- Joins the seat tube of an exercise bike to its main tube, and is the seat tube's only support.
- Datum: the crank axle, in the bike's middle plane.
- Main tube: flat oval, 120.65 x 41.275 mm, long side in the middle plane. Its centre line passes through the datum and rises forwards at 48°.
- Seat tube: flat oval, 82.55 x 41.275 mm, set the same way and leaning back 18°. The middle of its mouth is 190.5 mm behind and 320 mm above the datum; it is 239 mm long.
- A post slides through the seat tube and comes out of its lower end, so both ends stay open.
- Load: 1,500 N downwards, 385 mm behind the datum.
- Both tubes are steel; used indoors. 20,000 a year.

The load wants to fold the seat tube down towards the main tube, so the brace needs its depth in the middle plane. I use the seat tube's own section, 82.55 x 41.275 mm flat oval with a 2 mm wall, in S355. At the main tube the lever is about 405 mm: 1,500 x 405 / 7,355 mm³ = 83 MPa nominal. The stress at the weld is higher locally and needs a test.

The brace rises backwards at 24° and meets the seat tube's centre line about 140 mm below the mouth, which leaves the lower end open.

All three tubes are 41.275 mm thick, so their flat sides run on into each other. Each end is milled along five straight lines, from each side down to the middle, to follow the neighbour's round edge. The inner edge of the wall touches that round edge, and the outer edge stands off, which leaves a vee for the weld. The brace is sawn from stock, MIG welded and powder coated with the frame.

The part in CadQuery (millimetres):

```python
"""Brace.

The part's origin is on the main tube's centre line, 116 mm up it from the crank axle; z runs along the brace to the seat tube.
MAIN, SEAT and BRACE are places on the bike: x forwards from the crank axle, z up from the floor.
"""

import cadquery as cq


def lean(x, z, angle):
    """A place on the middle plane whose z leans back by angle."""
    return cq.Location((x, 0, z), (0, 1, 0), -angle)


def point(place, x=0, y=0, z=0):
    return cq.Vector(*(place * cq.Location((x, y, z))).toTuple()[0])


def way(place, x=0, y=0, z=0):
    return point(place, x, y, z) - point(place)


def plane_from(piece, other, at, normal):
    """The origin and normal of a plane of the other piece, as seen from this piece."""
    seen = piece.inverse * other
    return point(seen, *at), way(seen, *normal)


BACK = (-1, 0, 0)
WALL = 2
MAIN_TUBE = (120.65, 41.275)
WIDE_TUBE = (82.55, 41.275)
SIDE_Y = WIDE_TUBE[1] / 2
MAIN_EDGE, WIDE_EDGE = MAIN_TUBE[0] / 2 - SIDE_Y, WIDE_TUBE[0] / 2 - SIDE_Y  # axes of the round edges
CRANK_Z = 302
LEAN = 18
MAIN_RISE = 48
BRACE_RISE = 24
MAIN = lean(0, CRANK_Z, MAIN_RISE - 90)
SEAT = lean(-190.5, 622, LEAN)
BRACE = MAIN * lean(0, 116, 180 - MAIN_RISE - BRACE_RISE)


def tube(section, length):
    """A length of flat oval tube along z."""
    wide, deep = section
    inside = cq.Workplane("XY").slot2D(wide - 2 * WALL, deep - 2 * WALL).extrude(length)
    return cq.Workplane("XY").slot2D(wide, deep).extrude(length).cut(inside)


BRACE_COPE = [(0, 9), (7, 11.4), (22, 23.8)]  # out from the brace's flat side, and back from the round edge's axis
BRACE_CUTS = [
    [plane_from(BRACE, other, (edge + s * back, 0, 0), BACK) for _, back in BRACE_COPE]
    for other, edge, s in ((MAIN, -MAIN_EDGE, -1), (SEAT, WIDE_EDGE, 1))
]


def brace_end(cuts):
    """The (x, z) corners of one end, seen from the side."""
    places = [
        (s * (WIDE_EDGE + out), cut)
        for s in (-1, 1)
        for (out, _), cut in list(zip(BRACE_COPE, cuts))[::s]
    ]
    return [(x, (origin - cq.Vector(x, 0, 0)).dot(normal) / normal.z) for x, (origin, normal) in places]


lower, upper = map(brace_end, BRACE_CUTS)
side = cq.Workplane("XZ").polyline(lower + upper[::-1]).close().extrude(WIDE_TUBE[1], both=True)

result = tube(WIDE_TUBE, 300).intersect(side)
```
